Needed: the back of a rack power strip, 20,000 a year. It closes the housing, carries it on two buttons and gives access to the wiring until the last step.

Datum: cord end, middle of the front face; depths are measured back from that face.

- The front half is 52 wide and 1000 long, and its sides end at depth 13. Its lips go on to depth 26, 48.1 over their outsides, with M3 threads at depth 19.5 and x = 20, 150, 210, 430, 790, 850 and 980, both sides.
- End caps have M3 threads at depth 38, 8 from each end, both sides, also 48.1 apart.
- Screws sit flush: countersink 6.6, hole 3.4.
- Wiring reaches depth 47. The body may be 60 deep.
- Buttons on M4 clinch nuts (hole 5.4) at x = 188.85 and 811.15. A button pulls with up to 73 N; an outlet midway with 60 N.

A plain U of constant section suits extrusion in aluminium 6063-T6, which also keeps a metre-long part light. It is 52 wide and runs from depth 13 to 53, so the inner wall at 51.2 stays 4 mm behind the wiring.

The wall is 1.8 mm, enough for a 1.6 deep countersink. The inside is 48.4 wide and laps over the lips and cap flanges with 0.15 play each side. Eighteen countersunk holes take the side screws, and two plain holes take the clinch nuts.

Stiffness isn't critical. With a second moment of about 39,000 mm⁴, 60 N midway between buttons bends the channel by 0.1 mm.

The back stays flat between R3 corners, so it lies against the rack. The sawn ends are chamfered 0.3, and the outside is powder coated with the laps and countersinks left bare.

The part in FreeCAD (millimetres):

```python
"""Channel."""

import FreeCAD as App
import Part
from FreeCAD import Vector

LENGTH, WIDTH, DEPTH = 1000, 52, 53
SEAM = 13
BACK_R = 3
WALL = 1.8
TIP_R = 0.4
EDGE_BREAK = 0.3
INSIDE = WIDTH / 2 - WALL
SIDE_SCREW_X, SIDE_SCREW_Z = (20, 150, 210, 430, 790, 850, 980), -19.5
CAP_SCREW_IN, CAP_SCREW_Z = 8, -38
CAP_SCREW_X = (CAP_SCREW_IN, LENGTH - CAP_SCREW_IN)
M3_CLEAR = 3.4
M3_SINK = 6.6
BUTTON_PITCH, CLINCH_M4 = 622.3, 5.4  # rack keyholes 14 U apart
BUTTON_X = ((LENGTH - BUTTON_PITCH) / 2, (LENGTH + BUTTON_PITCH) / 2)

LIP_SCREWS = [(x, SIDE_SCREW_Z) for x in SIDE_SCREW_X]
CAP_SCREWS = [(x, CAP_SCREW_Z) for x in CAP_SCREW_X]


def long_edges(shape, z):
    """The edges that run along X at height z."""
    return [
        e for e in shape.Edges
        if e.BoundBox.XLength > 1 and abs(e.CenterOfMass.z - z) < 1e-4
    ]


inside = Part.makeBox(
    LENGTH, 2 * INSIDE, DEPTH - WALL - SEAM, Vector(0, -INSIDE, WALL - DEPTH)
)
inside = inside.makeFillet(BACK_R - WALL, long_edges(inside, WALL - DEPTH))

channel = Part.makeBox(LENGTH, WIDTH, DEPTH - SEAM, Vector(0, -WIDTH / 2, -DEPTH))
channel = channel.makeFillet(BACK_R, long_edges(channel, -DEPTH))
channel = channel.cut(inside)
channel = channel.makeFillet(TIP_R, long_edges(channel, -SEAM))
end_edges = [e for e in channel.Edges if e.BoundBox.XLength < 1]
channel = channel.makeChamfer(EDGE_BREAK, end_edges)

holes = []
for side in (1, -1):
    # A side of the housing, drilled from the outside in
    inward = Vector(0, -side, 0)
    for x, z in LIP_SCREWS + CAP_SCREWS:
        point = Vector(x, side * WIDTH / 2, z)
        holes.append(Part.makeCylinder(M3_CLEAR / 2, WALL, point, inward))
        holes.append(
            Part.makeCone(
                M3_SINK / 2, M3_CLEAR / 2, (M3_SINK - M3_CLEAR) / 2, point, inward
            )
        )

for x in BUTTON_X:
    holes.append(Part.makeCylinder(CLINCH_M4 / 2, WALL, Vector(x, 0, -DEPTH)))

channel = channel.cut(holes)

result = channel
Part.show(result)
```
